Small pinion for the shaft of a servo motor.

1. Shaft: 1.5 mm, knurled at its end. The pinion must stay fixed at 15,800 rpm and 5.2 mN·m, with fast reversals.
2. Mate: acetal wheel of 48 teeth, module 0.3, 20°, shift -0.3, at 9.0 mm centres, turning four times slower. Its 1.2 mm face starts 0.35 mm above the pinion's lower face and floats axially by 0.15 mm.
3. The wheel's teeth are thinned by 0.02 mm. It grows when warm, and the mesh needs 0.06 mm of backlash in all.
4. Motor and pinion go in together through a hole 4.95 mm across. A fixed roof lies 2.05 mm above the pinion's lower face.
5. Greased, in a closed case.
6. 50,000 a year.

With a 4:1 ratio the pinion has 12 teeth. They need a shift of about 0.3 to escape undercut, and +0.3 also matches the wheel. The tips are then 4.4 mm across and pass the 4.95 mm hole.

The mate is soft acetal and the tooth force is only about 3 N, so hardened steel is not needed. Brass C360 turns and hobs quickly and runs well against acetal.

The teeth are thinned by 0.04 mm. With the wheel's 0.02 mm, that makes the 0.06 mm asked for. It is easier to hold on a cut brass part than on a moulded one.

The pinion is 1.8 mm long, so the wheel's face stays covered wherever it floats, and 0.25 mm remains under the roof. The 1.45 mm bore lets the shaft's knurl cut in and grip. That leaves 0.79 mm of brass under the tooth roots.

CAD program (CadQuery, mm):

```python
"""Motor pinion."""

import math
import cadquery as cq

PRESSURE_ANGLE = 20
MOTOR_BACKLASH = 0.04  # the motor pinion's teeth are thinner, since the acetal wheel grows when warm


class Gear:
    def __init__(self, module, teeth, shift, width, backlash):
        self.module = module
        self.teeth = teeth
        self.shift = shift
        self.width = width
        self.backlash = backlash


MOTOR_PINION = Gear(0.3, 12, 0.3, 1.8, MOTOR_BACKLASH)
LEAD_IN = 0.15
MOTOR_PINION_BORE = 1.45  # the shaft's knurl cuts into it


def polar(r, degrees):
    return r * math.cos(math.radians(degrees)), r * math.sin(math.radians(degrees))


def tip_d(gear):
    return gear.module * (gear.teeth + 2 + 2 * gear.shift)


def root_d(gear):
    return gear.module * (gear.teeth - 2.5 + 2 * gear.shift)


def half_tooth(gear, r):
    """Half the angle that a tooth takes at radius r, in degrees."""
    a = math.radians(PRESSURE_ANGLE)
    pitch_r = gear.module * gear.teeth / 2
    thick = gear.module * (math.pi / 2 + 2 * gear.shift * math.tan(a)) - gear.backlash
    b = math.acos(min(1, pitch_r * math.cos(a) / r))
    return math.degrees(thick / (2 * pitch_r) + math.tan(a) - a - math.tan(b) + b)


def toothed(gear):
    """A gear's outline, with a tooth on +X."""
    low, high, step = root_d(gear) / 2, tip_d(gear) / 2, 360 / gear.teeth
    middle = (low + high) / 2
    low_half, middle_half, high_half = [half_tooth(gear, r) for r in (low, middle, high)]
    outline = cq.Workplane("XY").moveTo(*polar(low, -low_half))
    for k in range(gear.teeth):
        turn = k * step
        outline = (
            outline
            .threePointArc(polar(middle, turn - middle_half), polar(high, turn - high_half))
            .threePointArc(polar(high, turn), polar(high, turn + high_half))
            .threePointArc(polar(middle, turn + middle_half), polar(low, turn + low_half))
            .threePointArc(polar(low, turn + step / 2), polar(low, turn + step - low_half))
        )
    return outline.close()


def lead_in(d, z, size=LEAD_IN):
    """The ring that a chamfer takes off diameter d, at the upper end z."""
    return (
        cq.Workplane("XZ")
        .polyline([(d / 2 - size, z), (d / 2 + 0.1, z - (size + 0.1)), (d / 2 + 0.1, z)])
        .close()
        .revolve(360, (0, 0, 0), (0, 1, 0))
    )


result = (
    toothed(MOTOR_PINION)
    .extrude(MOTOR_PINION.width)
    .cut(lead_in(tip_d(MOTOR_PINION), MOTOR_PINION.width))
    .faces(">Z")
    .workplane(origin=(0, 0, 0))
    .hole(MOTOR_PINION_BORE)
)
```
